One gearmotor drives the lifting screws of a load carrier through a toothed belt. It stands on the main deck with its shaft down, and you are to design its support.

Datum: deck top, on the shaft's axis, x across, y forward. The motor's 68 mm square face must be 31 above the deck; it has M5 threads at x ±26, y ±20. The shaft carries a pulley 43 over its flanges, from 6 to 25 high. The 15 mm belt runs off forwards at x ±20 and pulls with up to 600 N. The deck has M5 threads at x ±61, y ±16. A second deck lies 32 above the first, with a window 96 wide and 84 long for the motor and a 14 mm hole over each of the first deck's four M5 threads, for the key.

The belt needs at least 3 mm of adjustment each way along y. The motor weighs 2.2 kg. Yearly need: 400.

The pulley has to run under the motor and the belt has to leave forwards, so the support is a bridge, open fore and aft. One strip of 3 mm S235, laser-cut, bent four times and zinc-plated, makes the top, two legs and two feet. A milled block would do the same for more money.

The legs are 90 apart outside and 84 inside, well clear of the pulley. The top's underside is 28 high, 3 over the pulley. The feet reach out to 144 overall, where the deck's threads are, and stay below the second deck. The strip is 64 long, within the window.

For tension, the feet have slots that let the whole motor slide 4 mm each way. Friction holds it: four M5 screws at 5 kN each and 0.12 give 2.4 kN, against a belt pull of 600 N. A 20 mm hole passes the shaft.

The model, in FreeCAD:

```python
"""Motor mount."""

import FreeCAD as App
import Part
from FreeCAD import Vector

CLEAR = {3: 3.4, 4: 4.5, 5: 5.5, 6: 6.6, 8: 9, 10: 11}
BEND_R = {2: 2, 3: 4, 4: 4, 6: 6}  # inside radius by sheet thickness


def four(x, y):
    return [(x, y), (-x, y), (-x, -y), (x, -y)]


MOUNT_H = 31
MOUNT_T = 3
MOUNT_W = 90
MOUNT_L = 64
MOUNT_FOOT = 27
MOUNT_SCREWS = four(61, 16)
LIFT_MOTOR_SCREWS = four(26, 20)


def folded(y, t, *corners):
    """Section of a bent sheet whose middle line runs through the corners."""
    r = BEND_R[t] + t / 2
    points = [Vector(x, y, z) for x, z in corners]
    edges = []
    # up one side of the sheet and back down the other; all bends are square
    for path in (points, points[::-1]):
        d = (path[1] - path[0]).normalize()
        side = d.cross(Vector(0, 1, 0)) * (t / 2)
        start = path[0] + side
        for p, following in zip(path[1:-1], path[2:]):
            d_next = (following - p).normalize()
            side_next = d_next.cross(Vector(0, 1, 0)) * (t / 2)
            centre = p - d * r + d_next * r
            a = p - d * r + side
            b = p + d_next * r + side_next
            middle = centre + (p - centre).normalize() * a.distanceToPoint(centre)
            edges.append(Part.LineSegment(start, a).toShape())
            edges.append(Part.Arc(a, middle, b).toShape())
            start, d, side = b, d_next, side_next
        edges.append(Part.LineSegment(start, path[-1] + side).toShape())
        edges.append(Part.LineSegment(path[-1] + side, path[-1] - side).toShape())
    return Part.Face(Part.Wire(edges))


def slot(x, y, length, width, height):
    """Slot cutter along Y, length between the end centres."""
    r, h = width / 2, length / 2
    a, b = Vector(x + r, y - h, 0), Vector(x + r, y + h, 0)
    c, d = Vector(x - r, y + h, 0), Vector(x - r, y - h, 0)
    outline = Part.Wire([
        Part.LineSegment(a, b).toShape(),
        Part.Arc(b, Vector(x, y + h + r, 0), c).toShape(),
        Part.LineSegment(c, d).toShape(),
        Part.Arc(d, Vector(x, y - h - r, 0), a).toShape(),
    ])
    return Part.Face(outline).extrude(Vector(0, 0, height))


leg, top, foot = (MOUNT_W - MOUNT_T) / 2, MOUNT_H - MOUNT_T / 2, MOUNT_W / 2 + MOUNT_FOOT
section = folded(-MOUNT_L / 2, MOUNT_T, (-foot, MOUNT_T / 2), (-leg, MOUNT_T / 2), (-leg, top), (leg, top), (leg, MOUNT_T / 2), (foot, MOUNT_T / 2))
mount = section.extrude(Vector(0, MOUNT_L, 0))

holes = [Part.makeCylinder(10, MOUNT_H)]
for x, y in LIFT_MOTOR_SCREWS:
    holes.append(Part.makeCylinder(CLEAR[5] / 2, MOUNT_H, Vector(x, y, 0)))
for x, y in MOUNT_SCREWS:
    holes.append(slot(x, y, 8, CLEAR[5], MOUNT_H))  # tensions the belt
mount = mount.cut(holes)

result = mount
Part.show(result)
```
